A small quadcopter carries its four motors on two of these pieces, one turned half a turn from the other about the craft's centre. Each holds two motors, at right angles to each other. All distances are from that centre.

- Motor axes at 71 mm. Each motor is 14 mm across, with four M2 screws on a 9 mm circle at 45° to the arm. Its shaft, with a 3.25 mm clip on it, reaches 1.7 mm below the seat.
- One M2 screw on each arm's line at 9 mm, into a fixed nut in the deck above. The deck's edge crosses the arm at about 16 mm.
- A wiring board 5 mm wide lies on top from 23 to 53 mm.
- Each motor lifts 1.5 N. A motor may swing sideways by 0.6 mm at most.
- It takes knocks outdoors, and is replaced when it breaks. Carbon laminate can't be cut here.
- 20,000 pieces a year.

Thrust bends the arm most where it narrows, 52.5 mm inboard of the motor. I rout the pair from 3 mm phenolic laminate and make the arms 5.8 mm wide, enough to carry the wiring board. The stress is 79 N mm / 8.7 mm³ = 9 MPa, and the tip rises about 0.8 mm. A 2 mm sheet would let it rise 2.7 mm.

The arms lie along the sheet's fibres. They widen to 8 mm at the root, and a 4 mm radius fills the crotch between them.

The root holes are drilled at 1.95 mm, a close fit. An M2 screw measures 1.89 to 1.98 mm over its thread. The pair's two screws stand 12.7 mm apart and the motor 66.5 mm out from between them, so holes of 2.1 mm would let it swing by 0.6 to 1.1 mm, and 0.6 mm is allowed. At 1.95 mm the swing is 0.3 mm at most, and the thickest screws bite lightly into the laminate as they turn in. The inner edge is a shallow wave, which keys into the opposite pair with a gap of about 0.4 mm.

Each head is 13.5 mm wide, with a 4.5 mm hole to clear the clip. Two horns reach about 10 mm past the motor's axis, so an end-on knock meets them before the motor.

CAD program (FreeCAD, mm):

```python
"""Arm pair. Two arms in one piece. They lie along x and y, as the fibres of the sheet do."""

import math
import FreeCAD as App
import Part
from FreeCAD import Vector

M2_CLEAR = 2.2
ARM_T = 3
REACH = 142 / 2
ARM_W, ARM_ROOT_W, ARM_HEAD_W = 5.8, 8, 13.5
ARM_SIDE = [(REACH + 5.6, 0, 1.3), (REACH + 11, 5, 1.4), (REACH + 8.8, ARM_HEAD_W / 2, 2), (REACH - 4, ARM_HEAD_W / 2, 3),
            (REACH - 8, ARM_W / 2, 2), (18.5, ARM_W / 2, 6), (15, ARM_ROOT_W / 2, 6)]
ARM_SCREW_R, ARM_CROTCH_R, ARM_PLAY = 9, 4, 0.4
ARM_SCREW_HOLE = 1.95  # drilled; a close fit, which limits the motor's sideways swing
ARM_KEY = (2.8, 1.4)  # place and height of the key by which the two pairs interlock
MOTOR_PCD, CLIP_RELIEF = 9, 4.5  # M2 motor mount on a 9 mm circle


def turned(x, y, angle):
    c, s = math.cos(math.radians(angle)), math.sin(math.radians(angle))
    return x * c - y * s, x * s + y * c


def both_sides(half):
    """A symmetric outline from its +x half; a corner on the middle line is kept only if it has a radius."""
    return [c for c in half if c[0] or c[2]] + [(-x, y, r) for x, y, r in reversed(half) if x]


def outline(corners):
    """The face inside corners (x, y, radius)."""
    points = [Vector(x, y, 0) for x, y, r in corners]
    bends = []
    for i, (x, y, r) in enumerate(corners):
        p = points[i]
        back = (points[i - 1] - p).normalize()
        ahead = (points[(i + 1) % len(points)] - p).normalize()
        a = back.getAngle(ahead) / 2
        length = r / math.tan(a)
        middle = p + (back + ahead).normalize() * (r / math.sin(a) - r)
        bends.append((p + back * length, middle, p + ahead * length, r))
    edges = []
    for i, (start, middle, end, r) in enumerate(bends):
        edges.append(Part.LineSegment(bends[i - 1][2], start).toShape())
        if r:
            edges.append(Part.Arc(start, middle, end).toShape())
    return Part.Face(Part.Wire(edges))


MOTOR_SCREWS = [turned(MOTOR_PCD / 2, 0, a) for a in range(45, 360, 90)]

side = [(*turned(x, y, 45), r) for x, y, r in ARM_SIDE]
other = [(*turned(x, -y, 45), r) for x, y, r in ARM_SIDE]
root, (key_x, key_h), y0 = ARM_ROOT_W / math.sqrt(2), ARM_KEY, ARM_PLAY / 2
half = [(root + y0, y0, 0), *other[:0:-1], *side, (0, root, ARM_CROTCH_R)]
keys = [(-key_x, y0 - key_h, 2), (key_x, y0 + key_h, 2)]
arms = outline([(*turned(x, y, -45), r) for x, y, r in both_sides(half) + keys]).extrude(Vector(0, 0, ARM_T))

holes = [(ARM_SCREW_R, 0, ARM_SCREW_HOLE / 2)]
holes += [(REACH + x, y, M2_CLEAR / 2) for x, y in MOTOR_SCREWS]
holes += [(REACH, 0, CLIP_RELIEF / 2)]
for angle in (0, 90):
    for x, y, r in holes:
        arms = arms.cut(Part.makeCylinder(r, ARM_T + 2, Vector(*turned(x, y, angle), -1)))

result = arms
Part.show(result)
```
